Inside a small drone, a Wi-Fi video module has to sit above the main circuit board. Design what carries it. Datum: the main board's top face and the module's centre, nose to −y.

The module's board is 20 × 26 × 0.8 mm and weighs 1.8 g with its parts. It has four 1.4 mm holes at (±8.5, ±10.7). The main board, also 0.8 thick, has 1.4 mm holes at (8.5, −10.7) and (−8.5, 10.7) only. Connectors on it, 3.4 high, stand at (±7.6, ±5). The canopy leaves room for the module's underside to be up to 5 mm high. Under the main board a battery slides past, and its top can come within 0.75 mm of the board's underside.

A barometer at (−8, −14.7) needs a 5 × 5 × 3 mm foam pad held over it, the pad's lower face 0.6 above the board. The stack is never taken apart, and must hold in a 1.5 m drop. Quantity: 200,000 a year.

Since the stack stays together for good, plastic pins melted into heads replace screws. ABS stakes well, and the piece is injection moulded with straight pins.

It is an open frame, 1 mm thick with a 2.6 mm rim, on four legs of 2.4 mm. The frame's underside is 3.6 mm above the board, which clears the connectors by 0.2 mm. Its top carries the module at 4.6 mm. The open middle leaves air under the module and saves weight.

Pins of 1.2 mm go up through all four of the module's holes and down through the main board's two. Those two lie on a diagonal, so they also stop the carrier from turning. Each head is 2.4 mm across at its base and 0.55 mm high, so the two under the main board clear the battery by at least 0.2 mm.

A tab reaches out from one front corner over the barometer. It is level with the frame, so the 3 mm pad stuck under it ends 0.6 mm above the board.

CAD program (CadQuery, mm):

```python
"""Video carrier."""

import math
import cadquery as cq

DRAFT = 1  # degrees, on the legs
CORNERS = {"front left": (1, -1), "front right": (-1, -1), "rear right": (-1, 1), "rear left": (1, 1)}
BOARD_T = 0.8
BAROMETER_AT = (-8, -14.7)
FOAM_SIZE = 5
FOAM_CORNER_R = 1
CARRIER_X, CARRIER_Y, CARRIER_LEG_D, CARRIER_H, CARRIER_T, CARRIER_RIM, CARRIER_PIN_D = 8.5, 10.7, 2.4, 4.6, 1, 2.6, 1.2
STAKE_D, STAKE_H, STAKE_TAPER = 2.4, 0.55, 25  # the heads of the carrier's pins, staked under the main board and over the video module
VIDEO_SIZE = (20, 26, 0.8)


def tan(degrees):
    return math.tan(math.radians(degrees))


def posts(places, diameter, z0, z1, taper=0):
    """Round posts of that diameter at z0, narrowing toward z1."""
    spots = cq.Workplane("XY", origin=(0, 0, z0)).pushPoints(places)
    if not taper:
        return spots.circle(diameter / 2).extrude(z1 - z0)
    height = abs(z1 - z0)
    cone = cq.Solid.makeCone(
        diameter / 2,
        diameter / 2 - height * tan(taper),
        height,
        dir=cq.Vector(0, 0, math.copysign(1, z1 - z0)),
    )
    return spots.eachpoint(lambda loc: cone.moved(loc), True)


CARRIER_LEGS = [(side * CARRIER_X, end * CARRIER_Y) for side, end in CORNERS.values()]
CARRIER_PINS = CARRIER_LEGS[::2]


def carrier_pins():
    """Places, root and neck's end of the pins through the main board and of those through the video module."""
    return [(CARRIER_PINS, 0, -BOARD_T), (CARRIER_LEGS, CARRIER_H, CARRIER_H + VIDEO_SIZE[2])]


def rounded_plate(width, length, radius, center=(0, 0)):
    """A plate of the frame's thickness, at the frame's height."""
    return (
        cq.Workplane("XY", origin=(0, 0, CARRIER_H - CARRIER_T))
        .center(*center)
        .rect(width, length)
        .extrude(CARRIER_T)
        .edges("|Z")
        .fillet(radius)
    )


def carrier_frame():
    frame = rounded_plate(2 * CARRIER_X + CARRIER_RIM, 2 * CARRIER_Y + CARRIER_RIM, CARRIER_RIM / 2)
    # the tab over the barometer
    tab = rounded_plate(
        FOAM_SIZE - 0.4, FOAM_SIZE + 1.4, FOAM_CORNER_R, (BAROMETER_AT[0] + 0.5, BAROMETER_AT[1] + 1)
    )
    opening = rounded_plate(2 * CARRIER_X - CARRIER_RIM, 2 * CARRIER_Y - CARRIER_RIM, 1)
    legs = posts(CARRIER_LEGS, CARRIER_LEG_D, CARRIER_H - CARRIER_T, 0, DRAFT)
    return frame.union(tab).cut(opening).union(legs)


def make_video_carrier():
    carrier = carrier_frame()
    for places, root, neck in carrier_pins():
        carrier = carrier.union(posts(places, CARRIER_PIN_D, root, neck))
        carrier = carrier.union(posts(places, STAKE_D, neck, neck + math.copysign(STAKE_H, neck), STAKE_TAPER))
    return carrier


result = make_video_carrier()
```
